Your part closes the rod end of a 6 mm air cylinder, guides the rod and takes the blow at the end of the outward stroke.

All depths are from the body's front face. The body has an 8 mm mouth, which narrows over a 30° cone from 2.77 mm deep to a 7 mm seat. A circlip groove runs from 0.8 to 1.7 mm; the circlip, 0.8 mm thick, holds your outer face at 1.6 mm under pressure. It must snap in freely, so the part has to go in slightly deeper than that, and no further.

A rubber washer in front of the piston, 5 mm across, strikes your inner face at 11.2 mm with 37 N. Air enters the seat through a 1.5 mm hole centred at 11.8 mm and must get past you. The rod is 2.96 mm stainless. Stock seals are a 3 × 5 × 1.5 mm rod lip seal and a 5.5 × 1 mm O-ring. Test pressure is 1.05 MPa. Yearly need: 1,500.

Guiding the rod asks for a bearing metal, so the whole cover is turned from C360 brass and its reamed 3 mm hole is the bush. Cover and bush in one piece keep rod and bore in line. The cover is 9.6 mm long, which leaves about 6.5 mm of plain bearing behind the rod seal.

A 7.85 mm flange ends in a 30° cone that lands on the body's cone. The cover then sits just below the circlip's groove, and air pressure later moves it out against the ring.

The O-ring groove lies behind the rod seal's groove. Side by side at one depth, only 0.25 mm of wall would remain between them. The 7 mm seat squeezes the 1 mm cord to 0.75 mm.

The land in front of the rod seal is bored to 3.8 mm, so the seal can be pushed in from outside. A 0.4 mm chamfer at the inner end opens the way for the air.

CAD program (CadQuery, mm):

```python
"""Front cover 6."""

import math
import cadquery as cq

BORES = (6, 10, 16)


def by_bore(*values):
    """One value for each of the 6, 10 and 16 mm slides."""
    return dict(zip(BORES, values))


BREAK = 0.3  # chamfer on edges, and lead-in on mouths and spigots
FINE_BREAK = 0.15  # on edges beside a narrow bearing face
LEAD_ANGLE = 30  # of the cone under the flange, measured from the axis
MOUTH_D = by_bore(8, 12, 17)
RING_EDGE = by_bore(0.8, 1.2, 1.5)
RING_T = by_bore(0.8, 1, 1)
SEAT_D = by_bore(7, 11, 16.5)  # the body's seat for the cover
ROD_D = by_bore(3, 4, 6)
BUSH_END_X = by_bore(-11.2, -11, -13)  # inner face of the front cover
FLANGE_L = 1  # up to the cone that stops the cover on its way in
FLANGE_PLAY = 0.15
SPIGOT_PLAY = 0.1  # of the spigot in its seat, before any coating
NOSE = by_bore(0.4, 0.6, 0.8)  # chamfer at a cover's inner end, which lets the air in
ORING_D = by_bore(5.5, 9.5, 15)
ORING_CORD = 1
FRONT_ORING_AT = by_bore(4.4, 4.7, 5)  # under the cover's outer face, behind the rod seal
GLAND = 1.4  # width of an O-ring's groove, in cords
ROD_SEAL_D = by_bore(5, 6.5, 9)
ROD_SEAL_W = by_bore(1.5, 1.8, 2.1)
ROD_SEAL_LAND = 1  # in front of the rod seal
SEAL_MOUTH_D = by_bore(3.8, 5, 7.2)  # the land is bored wide: the seal goes in here, and its heel shows
SEAL_MOUTH_SINK = by_bore(0.3, 0.4, 0.6)
SEAL_ROOM = 0.3  # beside a profile seal in its groove


def lead(step):
    """Length of the lead-in over that step in diameter."""
    return step / 2 / math.tan(math.radians(LEAD_ANGLE))


RING_DEPTH = {b: RING_EDGE[b] + RING_T[b] for b in BORES}  # the air holds cover and ring against the groove's outer wall
FRONT_COVER_L = {b: -BUSH_END_X[b] - RING_DEPTH[b] for b in BORES}


def turned(outline):
    """Round shape from its outline of (diameter, z), closed along the axis."""
    points = [(d / 2, z) for d, z in outline]
    return (
        cq.Workplane("XZ")
        .polyline([(0, points[0][1]), *points, (0, points[-1][1])])
        .close()
        .revolve(360, (0, 0), (0, 1))
    )


def ring(inner, outer, middle, width):
    """The room of a groove, or a flat ring."""
    return (
        cq.Workplane("XZ")
        .center((inner + outer) / 4, middle)
        .rect((outer - inner) / 2, width)
        .revolve(360, (-(inner + outer) / 4, 0), (-(inner + outer) / 4, 1))
    )


def sunk(d, by=BREAK):
    """Outline of a hole's chamfered mouth."""
    return [(d + 2 * by, 0), (d, -by)]


def cover_outline(b, length):
    """Flange, cone and spigot of a cover, from its outer face at z = 0."""
    flange, spigot, c = MOUTH_D[b] - FLANGE_PLAY, SEAT_D[b] - SPIGOT_PLAY, FINE_BREAK
    return [(flange - 2 * c, 0), (flange, -c), (flange, -FLANGE_L), (spigot, -FLANGE_L - lead(flange - spigot)),
            (spigot, NOSE[b] - length), (spigot - 2 * NOSE[b], -length)]


b = 6

length, groove, c = FRONT_COVER_L[b], ROD_SEAL_W[b] + SEAL_ROOM, BREAK
result = (
    turned(cover_outline(b, length))
    .cut(ring(ORING_D[b], MOUTH_D[b], -FRONT_ORING_AT[b], GLAND * ORING_CORD))
    .cut(turned([(ROD_D[b], 0), (ROD_D[b], c - length), (ROD_D[b] + 2 * c, -length)]))
    .cut(turned([*sunk(SEAL_MOUTH_D[b], SEAL_MOUTH_SINK[b]), (SEAL_MOUTH_D[b], -ROD_SEAL_LAND)]))
    .cut(ring(ROD_D[b] / 2, ROD_SEAL_D[b], -ROD_SEAL_LAND - groove / 2, groove))
)
```
